Last turning part of a welding robot's wrist: the torch's adapter bolts to its front, and a bevel gear drives it from behind.

Distances run back from the front face.

- Adapter: fits over a 66 mm rim, 5 mm deep; M4 screws six on 56, reaching 6 mm in; a 4 mm dowel on 58, 15.5° anticlockwise from a screw, seen from the front.
- Lip seal for a 66 mm shaft, 7 to 11 mm back. It is pushed on from the front.
- Bearing 60 × 76 × 8, from 13 to 21 mm. Its inner ring must be clamped between flange and gear.
- Gear: face at 19.15 mm, M3 threads six on 54, midway between the M4 screws.
- A standing tube, 45 mm across, passes through the middle.
- Payload 10 kg, 100 mm ahead; 30 N m peak twist.
- Spatter in front, grease behind. 800 a year.

It is a ring on one axis, turned from C45 tube, with the seal track hardened and ground so that the lip doesn't wear a groove.

The bore is 46 mm, which clears the standing tube by 0.5 mm all round. The outside steps from 60 mm in the bearing to 66 mm for seal and adapter, and that step presses on the bearing's inner ring. The flange ends at 19 mm, 0.15 mm short of the gear, so the six M3 screws clamp the bearing and not the two faces.

Those screws are sunk 9 mm from the front, below the adapter. At about 3.4 kN each they hold 6 × 3.4 × 0.12 × 31 = 76 N m by friction on the bearing's ring, against 30.

The M4 threads lie between them and are 8 mm deep. A cone over the front 2.2 mm opens the seal's lip as it slides on.

The model, in CadQuery:

```python
"""Tool flange. z runs forward along its axis, and the front face is at z = 75."""

import math
import cadquery as cq

PITCH = 0.7  # M4
CLEARANCE = 3.4  # M3
COUNTERBORE = 6  # M3
PLAY = 0.04  # comes off every pilot
LEAD_IN = 0.3
FLANGE_OUT = 75
J6_BEARING = 60
J6_SEAL = 66
RING_FRONT = 62
WRIST_BORE = 46
BEVEL_SEAT = 56
BEVEL_GRIP = 10
ADAPTER_WEB = 4
LAMINATE = 2
PRESSURE_RING = 2
ADAPTER_BOLT, ADAPTER_LENGTH = 4, 16
ADAPTER_GRIP = 2 * LAMINATE + ADAPTER_WEB + PRESSURE_RING
ADAPTER_DOWEL = 4
DOWEL_GRIP = LAMINATE + ADAPTER_WEB - 0.5


def spin(profile):
    """A closed profile of (radius, z) revolved about z."""
    return cq.Workplane("XZ").polyline(profile).close().revolve(360, (0, 0, 0), (0, 1, 0))


def drilled(body, profile, d, count, first=0):
    """Holes of that profile, sunk into the front face on a circle of diameter d."""
    hole = spin(profile).val()
    holes = (
        cq.Workplane("XY", origin=(0, 0, FLANGE_OUT))
        .polarArray(d / 2, first, 360, count)
        .eachpoint(lambda spot: hole.moved(spot), useLocalCoordinates=True)
    )
    for tool in holes.vals():
        body = body.cut(cq.Workplane(obj=tool))
    return body


bore = WRIST_BORE / 2
pilot = J6_BEARING / 2
rim = (J6_SEAL - PLAY) / 2

flange = spin([
    (bore + LEAD_IN, BEVEL_SEAT),
    (pilot - LEAD_IN, BEVEL_SEAT),
    (pilot, BEVEL_SEAT + LEAD_IN),
    (pilot, RING_FRONT),
    (rim - LEAD_IN, RING_FRONT),
    (rim, RING_FRONT + LEAD_IN),
    (rim, FLANGE_OUT - 2.2),
    ((J6_SEAL - 2.4) / 2, FLANGE_OUT),
    (bore + LEAD_IN, FLANGE_OUT),
    (bore, FLANGE_OUT - LEAD_IN),
    (bore, BEVEL_SEAT + LEAD_IN),
])

# the bevel gear's screws: six M3 on a 54 circle
flange = (
    flange.copyWorkplane(cq.Workplane("XY", origin=(0, 0, FLANGE_OUT)))
    .polarArray(54 / 2, 30, 360, 6)
    .cboreHole(CLEARANCE, COUNTERBORE, FLANGE_OUT - BEVEL_SEAT - BEVEL_GRIP)
)

# the tool flange: six M4 on a 56 circle
# threads are drawn at their major diameter
thread = math.ceil(ADAPTER_LENGTH - ADAPTER_GRIP + 1.5 * PITCH)
deep = thread + math.ceil(2.5 * PITCH)
major = ADAPTER_BOLT / 2
core = round(ADAPTER_BOLT - PITCH, 1) / 2
flange = drilled(flange, [
    (0, 0),
    (major, 0),
    (major, -thread),
    (core, -thread),
    (core, -deep),
    (0, -deep - core * math.tan(math.radians(20))),
], 56, 6)

# the ceramic dowel is bonded in
ream = (ADAPTER_DOWEL + 0.03) / 2
deep = DOWEL_GRIP + 2
flange = drilled(flange, [
    (0, 0),
    (ream, 0),
    (ream, -deep),
    (0, -deep - ream * math.tan(math.radians(20))),
], 58, 1, 15.5)

result = flange
```
